This disc drives the rubber belt of a tracked floor robot; two identical ones, side by side on a hub, share each lug.

Requirements:
- One turn moves the belt 500 mm. Lugs are 50 mm apart, 16 mm deep, about 20 mm wide at the root and 9 at the tip. The belt's cords lie 2 mm outside its inner face.
- The hub has a spigot 55.85 mm across and 20 mm long, and four M8 threads on a 74 mm circle in the shoulder behind it. Its other end is the same, with the threads turned by 36° about the axis.
- Peak torque is 200 N m for the pair, which one lug may have to take alone: 2.5 kN.
- It runs in wet cement and grit, both ways, at 60 rpm.
- The operator changes it on site.
- 600 a year.

Ten lugs pass in each turn, so the disc has ten gaps. The cords must run on a circle of 500 / 2π = 79.6 mm radius. Less the 2 mm to the belt's inner face that is 77.6, and I make the rim 78 mm.

Each gap is 29 mm wide at the rim and narrows to a 14 mm floor with rounded corners. A lug therefore has room to swing in and out as the belt bends. The floor lies 2 mm below the lug's tip, so the belt rides on the rim and grit has somewhere to go.

The disc is 20 mm thick, to fill the spigot. Two discs bear on 2 × 20 × 16 = 640 mm² of a lug, and 2.5 kN gives 3.9 MPa. That is little enough for acetal, which does not rust and needs no coating that the belt would wear away. It must be the copolymer, POM-C: wet cement is a strong alkali, and attacks the homopolymer.

At 600 a year I mill it from plate, with a 56 mm bore and four 9 mm holes. The 36° between the hub's ends is one gap, so the gaps of both discs line up. A quarter turn is two and a half gaps: if a new disc meets the lugs with its teeth, the operator turns it by 90° on the hub before screwing it on.

The model, in build123d:

```python
"""Sprocket. Two of them drive each lug of the track, on 640 mm2 together; the guide horns along the middle of the belt's inner face run between them."""

from math import cos, radians, sin
from build123d import *

CLEAR = {3: 3.4, 4: 4.5, 5: 5.5, 6: 6.6, 8: 9, 12: 13}
LUG_H = 16
SPROCKET_TEETH = 10
SPROCKET_T = 20
SPROCKET_R = 78                                 # the track's cords run 2 further out, at its pitch of 50
SPROCKET_BORE = 56
HUB_PCD = 74


def outline(plane, *corners):
    """A closed outline on a plane. A third number rounds that corner."""
    points = [c[:2] for c in corners]
    if sum(a[0] * b[1] - a[1] * b[0] for a, b in zip(points, points[1:] + points[:1])) < 0:
        points.reverse()
    with BuildSketch(plane) as sketch:
        Polygon(*points, align=None)
        for corner in corners:
            if len(corner) > 2:
                fillet(sketch.vertices().sort_by_distance(corner[:2])[0], corner[2])
    return sketch.sketch


def holes(plane, d, *spots, depth=1000):
    with Locations(plane), Locations(*spots):
        Hole(d / 2, depth)


def polar(r, angle):
    return r * cos(radians(angle)), r * sin(radians(angle))


def bolt_circle(pcd, count, start=None):
    return [polar(pcd / 2, (180 / count if start is None else start) + 360 * k / count) for k in range(count)]


def sprocket_outline():
    with BuildSketch() as sketch:
        Circle(SPROCKET_R)
        with PolarLocations(0, SPROCKET_TEETH):
            add(outline(Plane.XY, (SPROCKET_R - LUG_H - 2, -7, 5), (SPROCKET_R + 2, -16), (SPROCKET_R + 2, 16), (SPROCKET_R - LUG_H - 2, 7, 5)), mode=Mode.SUBTRACT)
    return sketch.sketch


with BuildPart() as disc:
    extrude(sprocket_outline(), amount=SPROCKET_T)
    holes(Plane.XY, SPROCKET_BORE, (0, 0))
    holes(Plane.XY, CLEAR[8], *bolt_circle(HUB_PCD, 4))

result = disc.part
```
